The foot is the fixed base of a small desktop robot arm. Heights count from the bench, angles from the rear.

- Bench: five M4 screws, 72° apart on a 108 mm circle, one at the rear.
- Two 6804 bearings (20 × 32 × 7) carry the turning arm at heights 9.2 to 16.2 and 21.2 to 28.2. A loose spacer, 24 across, lies between their inner rings. A 27 mm ring nut is fitted from below.
- The arm turns itself by walking round a fixed 102-tooth GT2 pulley. The endless 6 mm belt is centred at height 23.7.
- The turntable's underside is at 29. A stop peg, 5.5 across, hangs from it to 26, at radius 25; it starts 30° right of front, needs ±163° of travel and hits with 53 N.
- A motor pulley sweeps radii 35 to 53 above height 12.
- Fifteen 1.2 mm wires come down the axis to a 7.4 × 27.9 panel socket, 36° from the rear, on the left.
- Overturning moment 2 N m. Stay within a 160 mm circle. Indoor use, 200 a year.

Pulley, bearing housing and bench ring make one PETG print, since 200 a year won't pay for a mould. It is printed on its sole, so teeth and bearing seats stand upright and need no machining; crush ribs in the seats take up the print's scatter.

The ring is 124 across and 5 thick, with five 13 mm spokes that run to the screws. The hub flares from 42 mm out to the pulley, so the teeth need no support. The pulley has no upper flange: the endless belt slides on from above over a chamfer.

The peg runs in a groove 6.1 wide and 2.8 deep, whose ends are the stops. One bearing seat is 0.2 deeper, so clamping the inner rings doesn't load the balls. The wires pass under the hub in a tunnel with a 45° roof. Two 45° lips hold the socket down without a bridge to print.

The model, in build123d:

```python
"""Foot. z = 0 is the bench; X points forward, and angles here count from it, anticlockwise seen from above."""

import math
from build123d import *

BASE_RANGE = (-160, 160)
OVERRUN = 3  # from each end of a range to the stop that the axis homes on
SLIDE = 0.3  # on each face of prints that slide
PUSH = 0.2  # play round the socket
LEAD_IN = 0.4
PRESS = 0.08  # interference of a bearing on the crush ribs of a seat that is printed upright; printed holes come out 0.1 to 0.2 tighter still
RIB_W, RIB_H, RIB_PITCH = 2.6, 0.3, 5.2
REAMED_PRESS = 0.03  # interference in a seat that is printed lying, and reamed
REAMED_L, RUN_OUT = 3.7, 0.25  # how deep it is reamed; from there to its shoulder a recess lets drill and reamer run out
RELIEF, GUIDE = 0.5, 0.6  # between a pair of bearings: room beside the shields, and play round the spacer that the bore centres
END_PLAY = 0.2  # one seat of a pair is deeper by this, so that clamping the inner rings doesn't load the balls
LEDGE = 0.25  # flat of a shoulder that is printed overhead; a 45 degree cone carries it
PIVOT_BEARING = (4, 13, 5)  # 624: bore, outside, width
AXLE_BEARING = (8, 22, 7)  # 608
BASE_BEARING = (20, 32, 7)  # 6804
PIVOT_W, AXLE_W, BASE_W = (sizes[2] for sizes in (PIVOT_BEARING, AXLE_BEARING, BASE_BEARING))
BASE_LIP = 29
BASE_SPACER = (20.2, 24, 5)
BELT_PITCH = 2
BELT_LAND = 0.254
PINION_TEETH, WHEEL_TEETH = 20, 102
PINION_PITCH_R, WHEEL_PITCH_R = (n * BELT_PITCH / math.tau for n in (PINION_TEETH, WHEEL_TEETH))
GROOVE_R, GROOVE_SINK = 0.68, 0.1
TOOTH_FACE, FLANGE_T = 7, 1
WHEEL_R, FLANGE_R = WHEEL_PITCH_R - BELT_LAND, 33.2
FOOT_R, FOOT_T, RIM_W = 62, 5, 8.5
SPOKES, SPOKE_W, WINDOW_CORNER = 5, 13, 5
FOOT_HUB_R, FOOT_NECK = 21, 7
FOOT_HOLE_D, FOOT_HOLE_R = 4.5, 54  # for M4 screws into the bench
NOTCH_W, NOTCH_DEPTH = 3, 3.5
FOOT_TOP = 28.2
LOWER_BEARING_Z = FOOT_TOP - 2 * BASE_W - BASE_SPACER[2]
PEG_R, PEG_ANGLE, PEG_D, PEG_GROOVE = 25, -30, 5.5, 2.8  # the base's stop: a screw head under the turntable, in a groove of the foot
SOCKET, SOCKET_PANEL, LATCH_ROOM = (7.4, 27.9, 16.9), 2.4, 1.6  # 16-pole Micro-Fit 3.0 panel housing
SOCKET_BACK = 11
SOCKET_ANGLE, SOCKET_Z, SOCKET_RIM, SOCKET_LIP, SOCKET_CHEEK = 180 - 180 / SPOKES, 6, 2.8, 1.6, 10  # in the rim, between the rear spoke and the next one on the left
TUNNEL_W, TUNNEL_H, TUNNEL_RIDGE = 14, 3.2, 4  # for the leads, under the hub; from its walls a 45 degree roof rises to a flat ridge
UP = (Align.CENTER, Align.CENTER, Align.MIN)
DOWN = (Align.CENTER, Align.CENTER, Align.MAX)


def both_sides(half):
    return [*half, *[(-x, z) for x, z in reversed(half)]]


def seat(diameter, depth, lip=None):
    """Room for a bearing or tube, from z = 0 down: lead-in, seat and shoulder. With a lip it is printed overhead, and a cone runs in to that bore."""
    r = diameter / 2
    outline = [(0, 0), (r + LEAD_IN, 0), (r, -LEAD_IN), (r, -depth)]
    if lip:
        outline += [(r - LEDGE, -depth), (lip / 2, -depth - (r - LEDGE - lip / 2))]
    with BuildPart(mode=Mode.PRIVATE) as room:
        with BuildSketch(Plane.XZ):
            Polygon(*outline, (0, outline[-1][1]), align=None)
        revolve(axis=Axis.Z)
    return room.part


def bearing_seat(sizes, deeper=0, lip=None):
    """A seat whose crush ribs take up the scatter of the print, so that the bearing is pushed in with no machining"""
    r, depth = (sizes[1] - PRESS) / 2, sizes[2] + deeper
    with BuildPart(mode=Mode.PRIVATE) as room:
        with BuildSketch(Plane.XZ):
            Polygon((0, 0), (r + RIB_H, 0), (r + RIB_H, RIB_H - depth), (r, -depth), (0, -depth), align=None)
        revolve(axis=Axis.Z)
        with PolarLocations(r, 2 * round(math.pi * r / RIB_PITCH), 180 / (2 * round(math.pi * r / RIB_PITCH))):
            Box(4 * RIB_H, RIB_W, 3 * depth, mode=Mode.SUBTRACT)
        add(seat(2 * r, depth, lip))
    return room.part


def reamed_seat(sizes, deeper=0):
    """A seat that is printed lying: its wall is stretched across the layers, so it is reamed to a light press"""
    depth = sizes[2] + deeper
    with BuildPart(mode=Mode.PRIVATE) as room:
        add(seat(sizes[1] - REAMED_PRESS, depth))
        with Locations((0, 0, -depth)):
            Cylinder(sizes[1] / 2 + RUN_OUT, depth - REAMED_L, align=UP)
    return room.part


def bearing_pair(sizes, lip, between, lying=False):
    """Room for two bearings and the spacer between them, from z = 0 up; unless both seats are printed lying, the lower one is printed overhead."""
    guide, width = between[1] + GUIDE, 2 * sizes[2] + between[2]
    with BuildPart(mode=Mode.PRIVATE) as room:
        Cylinder(guide / 2, width, align=UP)
        with Locations(Plane.XY.offset(width)):
            add(reamed_seat(sizes) if lying else bearing_seat(sizes))
            Cylinder(lip / 2, sizes[2] + RELIEF, align=DOWN)
        with Locations(-Plane.XY):
            add(reamed_seat(sizes, END_PLAY) if lying else bearing_seat(sizes, END_PLAY, guide))
            if lying:
                Cylinder(lip / 2, sizes[2] + RELIEF, align=DOWN)
    return room.part


def toothed(radius, teeth, phase=0):
    """Section of a GT2 pulley with a groove at the angle phase."""
    with BuildSketch(mode=Mode.PRIVATE) as section:
        Circle(radius)
        with PolarLocations(radius - GROOVE_SINK, teeth, phase):
            Circle(GROOVE_R, mode=Mode.SUBTRACT)
    return section.sketch


teeth_z, across = FOOT_TOP - FLANGE_T - TOOTH_FACE, Plane.YZ.rotated((0, 0, SOCKET_ANGLE))
with BuildPart() as foot:
    with BuildSketch() as windows:
        Circle(FOOT_R - RIM_W)
        Circle(FOOT_HUB_R - 1, mode=Mode.SUBTRACT)
        with PolarLocations(FOOT_R / 2, SPOKES, 180):
            Rectangle(FOOT_R, SPOKE_W, mode=Mode.SUBTRACT)
        fillet([v for v in windows.vertices() if math.hypot(v.X, v.Y) > FOOT_R / 2], WINDOW_CORNER)
        cut_out = windows.sketch
        Circle(FOOT_R, mode=Mode.REPLACE)
        add(cut_out, mode=Mode.SUBTRACT)
        with Locations((FOOT_R, 0)):  # notch in the rim, straight ahead
            SlotOverall(2 * NOTCH_DEPTH, NOTCH_W, mode=Mode.SUBTRACT)
    extrude(amount=FOOT_T)
    chamfer(foot.faces().sort_by(Axis.Z)[-1].outer_wire().edges(), 0.6)
    with BuildSketch(Plane.XZ):  # the hub flares out to the fixed pulley
        Polygon((0, 0), (FOOT_HUB_R, 0), (FOOT_HUB_R, FOOT_NECK), (FLANGE_R, teeth_z - FLANGE_T / 2), (FLANGE_R, teeth_z), (0, teeth_z), align=None)
    revolve(axis=Axis.Z)
    with BuildSketch(Plane.XY.offset(teeth_z)):
        add(toothed(WHEEL_R, WHEEL_TEETH))
    extrude(amount=FOOT_TOP - teeth_z)
    with BuildSketch(Plane.XZ):  # no upper flange: the belt slides on over this chamfer, and the motor's pulley guides it
        Polygon((WHEEL_R - FLANGE_T, FOOT_TOP), (WHEEL_R + FLANGE_T / 2, FOOT_TOP - 1.5 * FLANGE_T), (WHEEL_R + FLANGE_T / 2, FOOT_TOP), align=None)
    revolve(axis=Axis.Z, mode=Mode.SUBTRACT)
    with BuildSketch(Plane.XY.offset(FOOT_TOP)):  # the stop peg's groove
        first, last = PEG_ANGLE + BASE_RANGE[0] - OVERRUN, PEG_ANGLE + BASE_RANGE[1] + OVERRUN
        short = math.degrees(SLIDE / PEG_R)
        with BuildLine(mode=Mode.PRIVATE) as track:
            CenterArc((0, 0), PEG_R, first + short, last - first - 2 * short)
        SlotArc(track.edges()[0], PEG_D + 2 * SLIDE)
    extrude(amount=-PEG_GROOVE, mode=Mode.SUBTRACT)
    Cylinder((BASE_BEARING[1] - PRESS) / 2 + LEAD_IN, LOWER_BEARING_Z, align=UP, mode=Mode.SUBTRACT)
    with Locations((0, 0, LOWER_BEARING_Z)):  # seats for two 6804 bearings
        add(bearing_pair(BASE_BEARING, BASE_LIP, BASE_SPACER), mode=Mode.SUBTRACT)
    with BuildSketch(across):  # the leads' tunnel
        Polygon(*both_sides([(TUNNEL_W / 2, 0), (TUNNEL_W / 2, TUNNEL_H), (TUNNEL_RIDGE / 2, TUNNEL_H + (TUNNEL_W - TUNNEL_RIDGE) / 2)]), align=None)
    extrude(amount=FOOT_R / 2, mode=Mode.SUBTRACT)
    with Locations(Rot(0, 0, SOCKET_ANGLE) * Pos(FOOT_R, 0)):  # the socket's panel
        Box(SOCKET_CHEEK, SOCKET[1] + 2 * (LATCH_ROOM + SOCKET_RIM), SOCKET_Z + SOCKET[0] / 2 + SOCKET_RIM, align=(Align.MAX, Align.CENTER, Align.MIN))
        with Locations((-SOCKET_PANEL, 0, SOCKET_Z - (SOCKET[0] + PUSH) / 2)):
            Box(SOCKET_BACK, SOCKET[1] + 2 * LATCH_ROOM, 2 * SOCKET[0], align=(Align.MAX, Align.CENTER, Align.MIN), mode=Mode.SUBTRACT)
    with BuildSketch(across.offset(FOOT_R)), Locations((0, SOCKET_Z)):  # its window: two 45 degree lips hold the socket down, with no bridge to print
        wide, high = (SOCKET[1] + PUSH) / 2, (SOCKET[0] + PUSH) / 2
        Polygon(*both_sides([(wide, -high), (wide, high), (wide - SOCKET_LIP, high + SOCKET_LIP), (wide - SOCKET_LIP, high + SOCKET_RIM)]), align=None)
    extrude(amount=SOCKET_BACK, both=True, mode=Mode.SUBTRACT)
    with Locations((0, 0, FOOT_T)), PolarLocations(FOOT_HOLE_R, SPOKES, 180):
        CounterSinkHole(FOOT_HOLE_D / 2, FOOT_HOLE_D / 2 + LEAD_IN, FOOT_T, 90)

result = foot.part
```
